Under the lid of our mower the user sets the cutting height by hand, often with wet fingers. Design the knob.

Datum: the top of the chassis cover's neck, on the spindle's axis, z up. The neck is 19 mm across, with a mouth of 14 mm. The spindle comes through it with a round shank of 10 mm up to z 10, then a hexagon of 8 mm across flats up to z 24, tapped M4 in its end.

The cutting unit hangs on the knob with 36 N, and the knob turns on the neck. Normal torque is about 0.1 N m; allow for 1 N m at the stops.

The surrounding shell has an 82 mm hole and can shift by 8 mm any way. A gauge tube stands beside the knob, its near side 38 mm from the axis. Stay below z 45, where the lid closes. We build 20,000 mowers a year.

When the shell has shifted, its hole leaves a radius of 41 - 8 = 33 mm. A knob of 64 mm uses that and still clears the gauge tube by 6 mm. The large diameter keeps the finger force low, and eight hollows, about 2.5 mm deep, give wet fingers a hold. The top is at z 40.

The load goes through a 16 mm hub that reaches down to the neck. It bears on the ring between 14 and 16 mm, about 46 mm², so 36 N press with 0.8 MPa. That is mild enough for plastic turning on plastic.

A hexagon socket takes the torque. It is 13.5 mm long, but for the mould it widens by 0.6° a side toward its mouth, so the spindle's straight hexagon bears mainly near the top. With 4 mm bearing, 1 N m presses the faces with about 23 MPa at the corners, half of the 45 MPa or so at which ASA yields. The M4 screw sits in a recess and clamps the knob to the spindle's end.

It is injection moulded in ASA with a 2.5 mm wall, open below, so one straight pull forms everything.

CAD program (FreeCAD, mm):

```python
"""Height knob. Here z counts from the floor: the top of the neck, the brief's datum, lies at z 198."""

import math
import FreeCAD as App
import Part
from FreeCAD import Vector

SHANK_D = 10
NECK_TOP = 198
HEX_Z = 208
SPINDLE_TOP = 222
HEX_AF = 8
KNOB_D = 64
KNOB_Z = 216
KNOB_TOP = 238


def slope(degrees):
    return math.tan(math.radians(degrees))


def round_about(radius, count, start=0.0):
    return [(radius * math.cos(a), radius * math.sin(a)) for a in (math.radians(start + 360 * k / count) for k in range(count))]


def hexagon(af, z):
    """A closed hexagon at height z, af across its flats, with a corner on +x."""
    points = [Vector(x, y, z) for x, y in round_about(af / math.sqrt(3), 6)]
    return Part.makePolygon(points + points[:1])


def turned(profile):
    """A profile of (radius, height) turned about the z axis."""
    points = [Vector(r, 0, z) for r, z in profile]
    face = Part.Face(Part.makePolygon(points + points[:1]))
    return face.revolve(Vector(0, 0, 0), Vector(0, 0, 1), 360)


def peg(d, start, end, at=(0, 0), draft=0.0):
    """A round boss, pin or hole along z: d at its start, narrower by its draft toward its end (wider, if that is negative)."""
    height = abs(end - start)
    base = Vector(at[0], at[1], start)
    way = Vector(0, 0, math.copysign(1, end - start))
    if not draft:
        return Part.makeCylinder(d / 2, height, base, way)
    return Part.makeCone(d / 2, d / 2 - height * slope(draft), height, base, way)


r = KNOB_D / 2


def form(wall):
    """The scalloped body of the knob, moved inward by wall."""
    bottom = KNOB_Z - (1 if wall else 0)
    body = turned([
        (0, bottom),
        (r - wall, bottom),
        (r - 0.8 - wall, KNOB_TOP - 2 - wall * 0.5),
        (r - 2.8 - wall * 0.5, KNOB_TOP - wall),
        (0, KNOB_TOP - wall),
    ])
    # the seam lies where a scallop takes it away
    body = body.rotated(Vector(0, 0, 0), Vector(0, 0, 1), 22.5)
    return body.cut([peg(14 + 2 * wall, KNOB_Z - 2, KNOB_TOP + 1, p, -2) for p in round_about(r + 4.5, 8, 22.5)])


knob = form(0).cut(form(2.5))
knob = knob.fuse(peg(16, NECK_TOP + 0.05, KNOB_TOP - 1, draft=-0.6))  # the cutter hangs on this hub

socket = Part.makeLoft([
    hexagon(HEX_AF + 0.05, SPINDLE_TOP),
    hexagon(HEX_AF + 0.05 + 2 * (SPINDLE_TOP - HEX_Z) * slope(0.6), HEX_Z),
], True, True)
knob = knob.cut([
    peg(SHANK_D + 0.2, HEX_Z + 0.5, NECK_TOP - 1, draft=-1),
    socket,
    peg(4.5, SPINDLE_TOP, SPINDLE_TOP + 4),
    peg(9.6, SPINDLE_TOP + 3, KNOB_TOP + 1, draft=-1),
])

result = knob.removeSplitter()
Part.show(result)
```
